In a surgical robot arm, this piece turns the drive line from the elbow joint's axis into the forearm. Datum: the joint's output face is z = 0, with the axis along z; the piece lies below it.

- Joint flange: spigot Ø91.96, entering 12 mm, with eight radial M4 threads 6 mm below the face, the first at 22.5°. Countersunk M4 x 16 screws. The joint's lip seal runs on the piece's face round this bore, at about Ø100.
- Forearm: axis along +x at z = -58, end face at x = 80. Spigot Ø57.96, entering 8.7 mm, eight radial M3 threads 4.5 mm in, the first 22.5° from the z direction. Countersunk M3 x 10 screws.
- Elastic bands cover the screws, on seats Ø109 x 12.3 and Ø69.5 x 9.3 mm.
- Power and signal wires pass from one opening to the other.
- Peak torque 150 N m about the joint's axis.
- Smooth outside: it is draped and wiped.
- Quantity: 50 a year.

A hollow corner with two round openings would waste most of a billet, and 50 a year don't pay for a die. It is sand cast in A356, with one core that leaves through both openings. Only the two connections are machined. The large one's face, Ø93 to Ø109, is turned smooth and stays unpainted, as the lip seal runs on it.

The barrel is Ø112 and 116 mm long, so the forearm's axis lies at half its length. Its wall is 5 mm. The branch starts at Ø88 and tapers to Ø72. The root lies inside the barrel: the branch comes out no higher than z = -19.6, 7.3 mm below the large band's seat, which leaves room for a fillet.

A fillet of 5 mm rounds the inner corner where the branch meets the barrel. A sharp corner would hold dirt when the arm is wiped, and a casting tends to tear there. The fillet ends 3.3 mm below the band's seat.

Inside, the hollow narrows to Ø84 and Ø50 behind the bores, so each spigot has a shoulder behind it and the wires a wide way through.

The weakest ring is the small connection, 69.5 over 58 mm with eight screw holes. Even the full 150 N m as bending gives about 11 MPa there. The countersinks keep the screw heads below the bands.

CAD program (CadQuery, mm):

```python
"""Elbow."""

import cadquery as cq

CLEAR = {2.5: 2.9, 3: 3.4, 4: 4.5, 5: 5.5, 6: 6.6, 8: 9, 10: 11, 12: 13.5}  # ISO 273, medium
LEAD = 0.5  # lead-in chamfer of bores and spigots

ELBOW_DEPTH = 58  # the forearm's axis from the face of J3
BLEND = 5  # between barrel and branch
RADIAL_SCREWS = 8  # in each connection, under the band


class Large:
    """J1 to J3."""

    branch = 112
    port, port_depth, band_seat, radial_m = 92, 12, 109, 4  # the connection
    band_width = port_depth + 0.3


class Small:
    """J4 to J6."""

    branch = 72
    port, port_depth, band_seat, radial_m = 58, 9, 69.5, 3
    band_width = port_depth + 0.3


LARGE, SMALL = Large(), Small()


def port_cutter(s):
    """The bore, the band's seat and the radial screw holes of a connection that opens towards +z."""
    bore = (
        cq.Workplane("XZ")
        .polyline([(0, -s.port_depth), (s.port / 2, -s.port_depth), (s.port / 2, -LEAD), (s.port / 2 + LEAD, 0), (0, 0)])
        .close()
        .revolve(360, (0, 0), (0, 1))
    )
    seat = cq.Workplane("XY").circle(s.branch / 2 + 10).circle(s.band_seat / 2).extrude(-s.band_width)

    # countersunk for the head of ISO 10642
    r, sink = CLEAR[s.radial_m] / 2, 2.24 * s.radial_m
    outside, level = s.band_seat / 2, -s.port_depth / 2
    inside = s.port / 2 - 0.5
    screw = (
        cq.Workplane("XZ")
        .polyline([
            (outside + 1.5, level),
            (outside + 1.5, level + sink / 2 + 1.5),
            (outside - sink / 2 + r, level + r),
            (inside, level + r),
            (inside, level),
        ])
        .close()
        .revolve(360, (0, level), (1, level))
    )

    cutter = bore.union(seat)
    for k in range(RADIAL_SCREWS):
        cutter = cutter.union(screw.rotate((0, 0, 0), (0, 0, 1), (k + 0.5) * 360 / RADIAL_SCREWS))
    return cutter


ELBOW_LENGTH, ELBOW_REACH, ELBOW_ROOT, ELBOW_EDGE, ELBOW_WALL = 116, 80, 88, 26, 5


def along_barrel(corners):
    """A piece turned about z, from its (radius, z); its seam lies away from the branch."""
    return cq.Workplane("XZ").polyline([(-r, z) for r, z in corners]).close().revolve(360, (0, 0), (0, 1))


def along_branch(corners):
    """A piece turned about the forearm's axis, from its (radius, x)."""
    return (
        cq.Workplane("XZ")
        .polyline([(x, -ELBOW_DEPTH - r) for r, x in corners])
        .close()
        .revolve(360, (0, -ELBOW_DEPTH), (1, -ELBOW_DEPTH))
    )


def elbow_skin():
    radius = LARGE.branch / 2
    barrel = (
        along_barrel([(0, 0), (radius, 0), (radius, 4 - ELBOW_LENGTH), (0, -ELBOW_LENGTH)])
        .edges("%CIRCLE").edges("<Z").fillet(ELBOW_EDGE - 18)
    )
    branch = along_branch([
        (0, 10), (ELBOW_ROOT / 2, 10), (ELBOW_ROOT / 2, 30),
        (SMALL.branch / 2, ELBOW_REACH - 13), (SMALL.branch / 2, ELBOW_REACH), (0, ELBOW_REACH),
    ])
    return barrel.union(branch).edges("%BSPLINE").fillet(BLEND)


def elbow_core():
    radius, throat, neck = LARGE.branch / 2 - ELBOW_WALL, LARGE.port / 2 - 4, SMALL.port / 2 - 4
    barrel = (
        along_barrel([
            (0, 0), (throat, 0), (throat, -LARGE.port_depth - 4), (radius, -LARGE.port_depth - 10),
            (radius, 4 + ELBOW_WALL - ELBOW_LENGTH), (0, ELBOW_WALL - ELBOW_LENGTH),
        ])
        .edges("%CIRCLE").edges("<Z").fillet(4)
    )
    branch = along_branch([
        (0, 10), (ELBOW_ROOT / 2 - 9, 10), (ELBOW_ROOT / 2 - 9, 48),
        (neck, ELBOW_REACH - 14), (neck, ELBOW_REACH), (0, ELBOW_REACH),
    ])
    return barrel.union(branch)


elbow = (
    elbow_skin()
    .cut(elbow_core())
    .cut(port_cutter(LARGE))
    .cut(port_cutter(SMALL).rotate((0, 0, 0), (0, 1, 0), 90).translate((ELBOW_REACH, 0, -ELBOW_DEPTH)))
)

result = elbow
```
